- Keeps a ball bearing in the end of a cast aluminium boss on a scroll vacuum pump; one at each end of the shaft.
- Datum: the boss's end face, 80 mm across. The bearing's outer ring (47 mm outside, about 41 mm inside at its shoulder) ends flush with it.
- Three M4 threads in the boss, 10 mm deep, on a 64 mm circle.
- Through the middle runs a counterweight's neck of 28 mm diameter, at 1,440 rpm.
- The counterweight's body sweeps past 6 mm above the datum.
- Axial load: about 100 N from a preload spring.
- Air-cooled space, up to about 55 °C.
- 240 a year.

With only 6 mm before the counterweight, the cap is a flat ring 4 mm thick, and its screws are countersunk. That leaves 2 mm of running room over the whole face.

The 41 mm bore covers the outer ring by 3 mm all round, touches no other part of the bearing and leaves 6.5 mm to the turning neck. The outside is 78 mm, just inside the boss.

A load of 100 N over three M4 screws asks little of the material, so 6061 does, and it expands with the aluminium boss. The ring is turned from bar, then drilled and countersunk. The countersinks are 2.2 mm deep and leave about 1.8 mm of plate under each head.

The model, in CadQuery:

```python
"""Bearing cap."""

import math
import cadquery as cq


def polar(radius, angle):
    return radius * math.cos(math.radians(angle)), radius * math.sin(math.radians(angle))


def circle(diameter, count, start=0):
    return [polar(diameter / 2, start + 360 * k / count) for k in range(count)]


CLEAR = {3: 3.4, 4: 4.5, 5: 5.5, 6: 6.6, 8: 9, 10: 11, 12: 13.5}
BEARING_CAP, BEARING_CAP_HOLES, BEARING_CAP_SCREW = (78, 41, 4), circle(64, 3, 60), (4, 12)

outside, bore, length = BEARING_CAP
size = BEARING_CAP_SCREW[0]
piece = (
    cq.Workplane("XY")
    .circle(outside / 2)
    .circle(bore / 2)
    .extrude(length)
    .faces(">Z")
    .workplane(origin=(0, 0, 0))
    .pushPoints(BEARING_CAP_HOLES)
    .cskHole(CLEAR[size], 2 * 1.12 * size, 90)
)

result = piece
```
